The motor end of a linear module needs closing. Origin: middle of the module's underside, z up.

The body's end face is 220 wide, with sides 84 high, and has M4 threads at (±78, 39) and (±70, 6). It stops 12 mm short of the module's end. A cover, 3.5 thick, runs over the full length: its flat top is at z = 130 between x = ±80, then it slopes down to (±102, 106). Its screws, M4, sit at x = ±30, 6 mm from the end.

Motor and encoder plugs point to the rear at z = 101, near the middle. Their leads leave through a rubber grommet made for a 40 mm hole in a 12 mm wall.

The module's end stands on a steel pad as wide as the body. Someone leaning on the cover can press on this end with 1 kN. Allow for 240 pieces a year.

At the module's end there are 12 mm to fill, and the cover needs something to be screwed to. A 12 mm plate of 6061-T6 does both, milled to outline and anodised.

The plate is 220 mm wide and 126.5 mm high, so the cover lies on its top edge. The upper corners slope from 90 mm height and stay clear of the cover's flanks. Two M4 threads, 12 mm deep, go into the top edge at half the plate's thickness.

Its lower edge stands on the pad, so a person's weight passes straight down and not through the screws. Those four M4 screws sit in counterbores 5 mm deep and do not stick out.

The cable hole is centred at z = 100, level with the plugs, so the leads run out straight. It leaves 6.5 mm of metal above it.

The part in CadQuery (millimetres):

```python
"""Motor cap. Its outer face is on y = 0 and looks toward -y; the module's body begins at y = 12."""

import cadquery as cq

MODULE_W = 220
MODULE_H = 130
MODULE_RAIL_X = 78
COVER_T = 3.5
COVER_CROWN = 80
CAP_T, CAP_SHOULDER, CAP_BOLTS, COVER_BOLT_X = 12, 90, ((MODULE_RAIL_X, 39), (70, 6)), 30
CAP_GROMMET_D, CAP_GROMMET_Z = 40, 100
CLEAR = {3: 3.4, 4: 4.5, 5: 5.5, 6: 6.6, 8: 9, 12: 13.5}
COUNTERBORE = {4: 8, 5: 10, 6: 11, 8: 15}
SUNK = {4: 5, 5: 6, 6: 7}  # depth of the counterbore
SIDES = (-1, 1)


def mirrored(half):
    """A closed outline from its right half."""
    return [*half, *[(-u, v) for u, v in reversed(half)]]


top = MODULE_H - COVER_T
front = cq.Workplane("XZ")
cap = (
    cq.Workplane("XZ")
    .polyline(mirrored([(MODULE_W / 2, 0), (MODULE_W / 2, CAP_SHOULDER), (COVER_CROWN - 4, top)]))
    .close()
    .extrude(-CAP_T)
    .copyWorkplane(front)
    .pushPoints([(side * x, z) for side in SIDES for x, z in CAP_BOLTS])
    .cboreHole(CLEAR[4], COUNTERBORE[4], SUNK[4], CAP_T)
    .copyWorkplane(cq.Workplane("XY", origin=(0, CAP_T / 2, top)))
    .pushPoints([(side * COVER_BOLT_X, 0) for side in SIDES])
    .hole(4, 12)
    .copyWorkplane(front)
    .pushPoints([(0, CAP_GROMMET_Z)])
    .hole(CAP_GROMMET_D, CAP_T)
)

result = cap
```
